This is the outer half of a split wheel for an outdoor robot, which clamps a foam-filled tyre and passes the drive to it; 200 are needed a year. Heights run outward from the tyre's middle plane: the inner half's face is at 6 mm, with five M3 screws coming through it on a 58 mm circle, and the axle shows a 13.96 mm pilot up to 8.5 mm, an M4 thread in its centre and five more on a 34 mm circle, halfway in angle between the M3s. The tyre's bead sits on an 84 mm barrel and must be held in at 18.5 mm; the wheel carries 18 N m of drive and 500 N sideways on its 200 mm tread, in mud and salt.

Bead seat, pilot bore and joint face must run true to each other, so I turn the rim from aluminium bar, mill its slots and powder-coat it. Pilot bore, joint face, threads and screw seats are masked: a coat of 0.08 mm would take 0.16 mm off a bore that has 0.04 mm of play on the axle.

The lip, 96 mm across, holds the bead from 18.5 to 22 mm. The disc is 5 mm thick under the five M4 wheel screws; 18 N m on their 17 mm radius is 212 N each. A 14 mm bore centres the rim on the axle, and a central boss sinks the head of the end screw.

The M3 threads are 6 mm deep, and their drill points end 13.3 mm out. The disc's face is at 11, so they would break through. A raised ring with its crest at 16.5 mm covers them, so that no water comes in from the front. It can still creep along the joint, since the slots end on the inner half's face, 4 mm from the threads; so the M3 screws go in with thread-locker, which fills the threads. Between ring and lip the well is 3 mm thick, with four curved slots.

The model, in CadQuery:

```python
"""Outer rim."""

import math
import cadquery as cq

LIP_R, LIP_IN, LIP_OUT = 48, 18.5, 22
WHEEL_PCD, WHEEL_BOLTS = 34, 5
DISC_FACE, WELL_FACE, RING_CREST, RING_R, BOSS_D, BOSS_FACE = 11, 9, 16.5, 29, 16, 15
SLOT_R, SLOT_W, SLOT_ARC, SLOTS = 36.5, 3.5, 68, 4
BEAD_R = 42
RIM_SPLIT = 6
WHEEL_PILOT = 14
PILOT_END = 8.5
RIM_TAP = 6
CLEAR = {2: 2.4, 3: 3.4, 4: 4.5, 5: 5.5, 6: 6.6, 8: 9}
PITCH = {2: 0.4, 3: 0.5, 4: 0.7, 5: 0.8, 6: 1.0, 8: 1.25}


def ring(pcd, count, start=0):
    return [polar(pcd / 2, start + 360 * k / count) for k in range(count)]


def polar(r, degrees):
    return r * math.cos(math.radians(degrees)), r * math.sin(math.radians(degrees))


def tap_drill_depth(d, thread):
    return thread + 1.5 * PITCH[d] + 0.1


def tapped(d, thread):
    """What a 140 degree drill and a tap of thread d take out below z = 0."""
    core, depth = d - PITCH[d], tap_drill_depth(d, thread)
    return turned([(0, 0), (d / 2, 0), (d / 2, -thread), (core / 2, -thread),
                   (core / 2, -depth), (0, -depth - core / 2 / math.tan(math.radians(70)))])


def turned(profile):
    """A closed profile of (radius, height) points, revolved about z."""
    return cq.Workplane("XZ").polyline(profile).close().revolve(360, (0, 0, 0), (0, 1, 0))


RIM_FILLET, END_SCREW_SEAT_D = 2, 8.5


def dish_line():
    """The outer rim half's face from the boss to the lip, in radius and height."""
    return [(0, BOSS_FACE), (BOSS_D / 2, BOSS_FACE), (BOSS_D / 2, DISC_FACE), (RING_R - 6, DISC_FACE), (RING_R - 1.5, RING_CREST),
            (RING_R + 2, RING_CREST), (RING_R + 5, WELL_FACE), (BEAD_R - 2.5, WELL_FACE), (BEAD_R - 1.5, LIP_OUT - 2),
            (BEAD_R + 1.5, LIP_OUT - 2), (BEAD_R + 3, LIP_OUT)]


def outer_rim_back():
    return [(LIP_R - 1, LIP_OUT), (LIP_R, LIP_OUT - 1), (LIP_R, LIP_IN + 0.5), (LIP_R - 0.5, LIP_IN), (BEAD_R, LIP_IN), (BEAD_R, RIM_SPLIT + 1), (BEAD_R - 1, RIM_SPLIT)]


dish, thread, socket = dish_line(), tapped(3, RIM_TAP), PILOT_END + 0.1
small = [dish[1], dish[8], dish[10]]
large = [p for p in dish[1:] if p not in small]

profile = (
    cq.Sketch()
    .polygon([*dish, *outer_rim_back(), (WHEEL_PILOT / 2 + 0.4, RIM_SPLIT), (WHEEL_PILOT / 2, RIM_SPLIT + 0.4),
              (WHEEL_PILOT / 2, socket), (0, socket), (0, BOSS_FACE)])
    .vertices().filter(lambda v: v.toTuple()[:2] in small).fillet(1)
    .reset()
    .vertices().filter(lambda v: v.toTuple()[:2] in large).fillet(RIM_FILLET)
    .reset()
)

rim = (
    cq.Workplane("XZ")
    .placeSketch(profile)
    .revolve(360, (0, 0, 0), (0, 1, 0))
    .copyWorkplane(cq.Workplane("XY", origin=(0, 0, BOSS_FACE)))
    .pushPoints([(0, 0)])
    .cboreHole(CLEAR[4], END_SCREW_SEAT_D, BOSS_FACE - DISC_FACE)
    .pushPoints(ring(WHEEL_PCD, WHEEL_BOLTS))
    .hole(CLEAR[4])
)

inner, outer, end = SLOT_R - SLOT_W / 2, SLOT_R + SLOT_W / 2, SLOT_ARC / 2
slot = (
    cq.Workplane("XY")
    .moveTo(*polar(inner, -end))
    .threePointArc((inner, 0), polar(inner, end))
    .tangentArcPoint(polar(outer, end), relative=False)
    .threePointArc((outer, 0), polar(outer, -end))
    .tangentArcPoint(polar(inner, -end), relative=False)
    .close()
    .extrude(LIP_OUT)
)
for k in range(SLOTS):
    rim = rim.cut(slot.rotate((0, 0, 0), (0, 0, 1), 360 * k / SLOTS))

thread = thread.rotate((0, 0, 0), (1, 0, 0), 180)
for x, y in ring(2 * RING_R, WHEEL_BOLTS, 180):
    rim = rim.cut(thread.translate((x, y, RIM_SPLIT)))

result = rim
```
